A wearable hand extension has a hollow base block, and this rib ties its two end plates together. From the block's rear face, with z up from the line of the cross rods, the rear plate fills x = 0 to 3 mm and the front plate 43 to 46. Each has a slot 3.2 mm wide for the rib: the rear one is 7.2 high, centred on z = 8.5, and the front one is open above z = 5. The rib is cemented into both. A palm plate starts at x = 43 with its underside at z = 12. Two 5 mm rods cross at x = 12.5 and 22.5, z = 0, and a knock can put about 50 N on the rib at a rod. Sliding collars pass 2.5 mm from the rib's mid-plane. The part is seen on camera and must be clear and light; 140 are needed a year.

The rib has to hold two plates 40 mm apart and steady two rods, and it has to look like glass. Laser-cut 3 mm cast acrylic does that and leaves 1 mm to the passing collars. Cast sheet can be more than half a millimetre off its size, so it is gauged, and used only where it is within 0.1 mm of 3 mm; much thicker, it would not enter the slots. Laser-cut edges hold stress and can craze under cement, so the rib is annealed before it is cemented.

A tab 7 mm deep at each end fills the slot there. The rear one ends flush at x = 0, and the front one goes 3 mm on under the palm plate, to x = 49. The rod holes are drilled to 5.2 mm and lightly chamfered. The chamfers leave 2.4 mm of each hole's length, so at 50 N a rod bears on 5 × 2.4 mm, or 4.2 MPa.

A 26 × 8 mm window with R3 corners saves weight. It reaches z = 14, above the palm plate's underside, so the top edge arches from 12 to 20 mm and keeps at least 3.6 mm of material over it. Between window and rod holes 3.4 mm is left. The lower edge is hollowed by 3 mm.

The part in build123d (millimetres):

```python
"""Block rib, drawn flat: x runs from the block's rear face, y is the brief's z, and the thickness lies evenly about z = 0."""

from collections import namedtuple
from build123d import *

SHEET = 3  # cast acrylic, for the rib and the two end plates
SLOT_PLAY = 0.2  # of a slot over its tab, and of a drilled hole over a stock rod
LEAD_IN = 0.3  # chamfer on the rod holes, on both faces
Hinge = namedtuple("Hinge", "pin back palm nose gap hub drum sheave behind ahead")
KNUCKLE = Hinge(5, 12, 10, 15, 0.8, 8, 10, 9, 12.5, 18)
BLOCK_LENGTH = 46
DECK = KNUCKLE.back
RIB_BOTTOM, RIB_RISE, RIB_HOLLOW, RIB_TAB, RIB_TAIL = -9, 8, 3, 7, 3  # the arched ribs of the block
RIB_WINDOW, RIB_WINDOW_Z = (26, 8), 10  # saves weight
ROD_D = 5
ROD_XS = (12.5, 22.5)


def hole_rims(plate):
    """The edges of a flat plate's round holes, on both faces."""
    return [wire.edge() for face in plate.faces().filter_by(Plane.XY) for wire in face.inner_wires() if len(wire.edges()) == 1]


def rod_holes():
    with BuildSketch() as holes:
        with Locations([(x, 0) for x in ROD_XS]):
            Circle((ROD_D + SLOT_PLAY) / 2)
    return holes.sketch


rear, front, middle = SHEET, BLOCK_LENGTH - SHEET, BLOCK_LENGTH / 2
with BuildPart() as rib:
    with BuildSketch():
        with BuildLine():
            ThreePointArc((rear, RIB_BOTTOM), (middle, RIB_BOTTOM + RIB_HOLLOW), (front, RIB_BOTTOM))
            Line((front, RIB_BOTTOM), (front, DECK))
            ThreePointArc((front, DECK), (middle, DECK + RIB_RISE), (rear, DECK))
            Line((rear, DECK), (rear, RIB_BOTTOM))
        make_face()
        with Locations((0, DECK)):
            Rectangle(BLOCK_LENGTH + RIB_TAIL, RIB_TAB, align=(Align.MIN, Align.MAX))
        with Locations((middle, RIB_WINDOW_Z)):
            RectangleRounded(*RIB_WINDOW, SHEET, mode=Mode.SUBTRACT)
        add(rod_holes(), mode=Mode.SUBTRACT)
    extrude(amount=SHEET / 2, both=True)
    chamfer(hole_rims(rib), LEAD_IN)

result = rib.part
```
